Pinion for the base axis of a robot arm. It sits on a servo motor's shaft and drives a spur wheel of module 2 with 90 teeth, on 118 mm centres.

From the motor's face: shaft shoulder at 8, shaft 22 in diameter, ending at 55, with an 8 × 7 key sunk 4 deep and an M8 thread in its end. The wheel's teeth lie between 42 and 60. Motor and pinion go in together through a 62 mm bore.

Top speed is 3000 rpm. Peak torque is 21 N m, reversing at every stroke, in grease. The mesh needs a little backlash, but the pinion must not creep along the shaft. We build 200 robots a year.

Centre distance and wheel leave one tooth count: 2 × 118 / 2 − 90 = 28. The tips are then 60 across and pass the 62 bore.

Teeth run from 40 to 62, so they overlap the wheel by 2 mm at each end. Tooth load is only 21 / 0.028 = 750 N. Constant reversing makes wear the concern, so the pinion is 16MnCr5, hobbed and case-hardened. Each tooth is thinned by 0.1 mm for backlash.

A 40 mm boss reaches back to the shaft's shoulder. The bore ends at 56, 1 mm beyond the shaft, so a washer and end screw clamp the pinion and not the shaft's end. The washer lies in a 32 mm recess within the toothed part. The bore is ground after hardening, and the keyway is broached.

The part in CadQuery (millimetres):

```python
"""J1 pinion."""

import math
import cadquery as cq

LEAD_IN = 0.5

J1_MOTOR_SHAFT = 22
KEY_W, KEY_H, KEY_DEPTH = 8, 7, 4  # depth: of the seat in the shaft
J1_MODULE = 2
J1_PINION_TEETH = 28
BACKLASH = 0.1  # off the thickness of each tooth
J1_PINION_FACE = (40, 62)  # from the motor's face


def gap_flank(module, teeth, heights, backlash=BACKLASH):
    """Points (across, radial) on an involute flank, from the middle of the gap, at these heights over the pitch circle."""
    r = module * teeth / 2
    base = r * math.cos(math.radians(20))

    def involute(radius):
        angle = math.acos(min(1, base / radius))
        return math.tan(angle) - angle

    halves = [(math.pi * module / 4 + backlash / 2) / r + involute(r + h) - involute(r) for h in heights]
    return [((r + h) * math.sin(a), (r + h) * math.cos(a)) for h, a in zip(heights, halves)]


def spur_teeth(module, teeth, z0, z1):
    """The gaps between the teeth, to be cut from a blank."""
    flank = [(r, t) for t, r in gap_flank(module, teeth, [k * module for k in (-1.25, -0.8, 0.1, 1.1)])]
    other = [(x, -y) for x, y in flank]
    gap = (
        cq.Workplane("XY", origin=(0, 0, z0))
        .moveTo(*other[0])
        .lineTo(*flank[0])
        .lineTo(*flank[1])
        .threePointArc(flank[2], flank[3])
        .lineTo(*other[3])
        .threePointArc(other[2], other[1])
        .close()
        .extrude(z1 - z0)
    )
    gaps = [gap.rotate((0, 0, 0), (0, 0, 1), (k + 0.5) * 360 / teeth).val() for k in range(teeth)]
    return cq.Workplane(obj=cq.Compound.makeCompound(gaps))


z0, z1 = J1_PINION_FACE
hub = 40 / 2
tip = J1_MODULE * (J1_PINION_TEETH + 2) / 2
bore = J1_MOTOR_SHAFT / 2
recess = 32 / 2

blank = (
    cq.Workplane("XZ")
    .polyline([
        (hub - LEAD_IN, 8),
        (hub, 8 + LEAD_IN),
        (hub, z0),
        (tip - LEAD_IN, z0),
        (tip, z0 + LEAD_IN),
        (tip, z1 - LEAD_IN),
        (tip - LEAD_IN, z1),
        (recess + LEAD_IN, z1),
        (recess, z1 - LEAD_IN),
        (recess, 56),
        (bore + LEAD_IN, 56),
        (bore, 56 - LEAD_IN),
        (bore, 8 + LEAD_IN),
        (bore + LEAD_IN, 8),
    ])
    .close()
    .revolve(360, (0, 0, 0), (0, 1, 0))
)

keyway_top = bore - KEY_DEPTH + KEY_H + 0.2
keyway = cq.Workplane("XY").box(keyway_top, KEY_W, z1, centered=(False, True, False))

result = blank.cut(spur_teeth(J1_MODULE, J1_PINION_TEETH, z0, z1)).cut(keyway)
```
